The front of a small tracked tank must catch and push a rolling ball, 70 mm across and 0.05 kg, and keep it in gentle turns. Datum: top of the frame, at the hull's middle; x forward. The floor is at z = -43.

- Clamped between the frame (85 mm wide, ending at x = 73) and the hull's underside at z = 4.
- Two 8 mm hull pegs at (39, ±22) take rams; the frame already locates them.
- M3 screws pass at (24, ±33) and (34, ±33). Two M3 nuts in the frame at (30, ±12) hold this part, with nothing standing above z = 4.
- A guard stands on it, with M3 screws from below at (76.2, ±37.3).
- Tracks fill |y| > 45 up to x = 93.
- Load: 60 N rearward on one front corner, at y = 78.
- Limits: x = 190, y = ±105. Twenty a year.

The ball's centre is 35 mm above the floor, at z = -8. I put a C-shaped bow 24 mm high around that level, from z = 4 to -20. Inside it is 49 mm deep, so the ball's centre sits behind the tips, and the mouth is 150 mm wide for easy catching. Its rear face at x = 113.7 clears the tracks by 20 mm.

With 60 N on a tip, the lever to the plate's edge is 39.5 mm. At 5.4 mm thick the bow sees about 20 MPa. PETG stands that along its layers, so the part is printed on its flat top face; bow and four ribs then grow upward.

The 4 mm plate fills the gap under the hull. Its peg holes are 8.3 mm fore and aft, to bear in a ram, and 9.5 mm across, to forgive print error. Its own two screws are countersunk. A window and two long slots open the plate ahead of the hull.

The model, in CadQuery:

```python
"""Pusher. Slotted plate and C-shaped bow; z = 0 lies on the frame."""

import math

import cadquery as cq

FRAME_W = 85
M3_CLEAR = 3.4
M3_SINK = 6.72
PLATE_T, PLATE_W, PLATE_FROM = 4, 77, 18
HULL_SCREW_X, HULL_SCREW_Y = 24, 33
PLATE_SCREW = (30, 12)  # the plate has two screws of its own, into the frame
HULL_PEG = (39, 22)
HULL_PEG_HOLE = 8.3
HULL_PEG_SLOT = 9.5  # the frame locates the pegs; the plate's holes are slotted across the tank, and still bear on them fore and aft
BOW_X, BOW_T, BOW_H, BOW_R, BOW_STRAIGHT, BOW_SWEEP, BOW_EDGE = 113.7, 5.4, 24, 39, 89, 114, 0.8
BOW_SEAM = 0.4
WINDOW_X, WINDOW_L, WINDOW_W = 81, 16, 15
SLOT_X, SLOT_L, SLOT_W, SLOT_Y = 87, 16, 4.4, 29.7
BOW_RIBS, BOW_RIB_T, BOW_RIB_H = ((18, 75), (37, 81)), 3, 21  # y and rear end of each rib
LID_SCREW_X = 34
LID_SCREW_Y = 33
TAB_X = (65.3, 76.5)
FOOT_X = 80.5
GUARD_SCREW = (76.2, 37.3)


def block(xs, ys, zs):
    """A box between two x, two y and two z."""
    return cq.Workplane("XY", origin=(xs[0], ys[0], zs[0])).box(
        xs[1] - xs[0], ys[1] - ys[0], zs[1] - zs[0], centered=False
    )


def web(points, y0, y1):
    """A polygon in (x, z), carried from y0 to y1."""
    return cq.Workplane("XZ", origin=(0, y1, 0)).polyline(points).close().extrude(y1 - y0)


def pair(x, y):
    return [(x, y), (x, -y)]


centre = (BOW_X + BOW_R, BOW_STRAIGHT / 2)


def on_bow(r, sweep):
    """The point of the bow's arc of radius r, so many degrees from its start."""
    a = math.radians(180 - sweep)
    return (centre[0] + r * math.cos(a), centre[1] + r * math.sin(a))


half_bow = (
    cq.Workplane("XY", origin=(0, 0, PLATE_T))
    .moveTo(BOW_X, 0)
    .lineTo(BOW_X, centre[1])
    .threePointArc(on_bow(BOW_R, BOW_SWEEP / 2), on_bow(BOW_R, BOW_SWEEP))
    .lineTo(*on_bow(BOW_R - BOW_T, BOW_SWEEP))
    .threePointArc(on_bow(BOW_R - BOW_T, BOW_SWEEP / 2), (BOW_X + BOW_T, centre[1]))
    .lineTo(BOW_X + BOW_T, 0)
    .close()
    .extrude(-BOW_H)
)
pusher = half_bow.union(half_bow.mirror("XZ")).faces(">Z").edges().chamfer(BOW_EDGE)

pusher = pusher.union(
    block((PLATE_FROM, BOW_X + BOW_T / 2), (-PLATE_W / 2, PLATE_W / 2), (0, PLATE_T))
).union(block((TAB_X[0], FOOT_X), (-FRAME_W / 2, FRAME_W / 2), (0, PLATE_T)))

for side in (1, -1):
    for y, x in BOW_RIBS:
        pusher = pusher.union(
            web(
                [(x, 0), (BOW_X, 0), (BOW_X, -BOW_RIB_H)],
                side * y - BOW_RIB_T / 2,
                side * y + BOW_RIB_T / 2,
            )
        )

openings = (
    cq.Workplane("XY")
    .pushPoints([(WINDOW_X + WINDOW_L / 2, 0)])
    .rect(WINDOW_L, WINDOW_W)
    .pushPoints(pair(SLOT_X, SLOT_Y))
    .slot2D(SLOT_L, SLOT_W)
    .pushPoints(pair(*GUARD_SCREW))
    .circle(M3_CLEAR / 2)
    .extrude(PLATE_T)
)
seam = web(
    [(BOW_X, PLATE_T), (BOW_X + BOW_SEAM, PLATE_T - BOW_SEAM), (BOW_X + 2 * BOW_SEAM, PLATE_T)],
    -PLATE_W / 2,
    PLATE_W / 2,
)  # seam of plate and bow
pusher = pusher.cut(openings).cut(seam)

# What fixes the plate: countersunk screws into the frame, slots for the hull's pegs, and ways for the M3 screws that pass.
plate_holes = (
    cq.Workplane("XY")
    .pushPoints(pair(HULL_SCREW_X, HULL_SCREW_Y) + pair(LID_SCREW_X, LID_SCREW_Y))
    .circle(M3_CLEAR / 2)
    .pushPoints(pair(*HULL_PEG))
    .slot2D(HULL_PEG_SLOT, HULL_PEG_HOLE, 90)
    .extrude(PLATE_T)
)
pusher = (
    pusher.cut(plate_holes)
    .copyWorkplane(cq.Workplane("XY", origin=(0, 0, PLATE_T)))
    .pushPoints(pair(*PLATE_SCREW))
    .cskHole(M3_CLEAR, M3_SINK, 90, depth=PLATE_T)
)

result = pusher
```
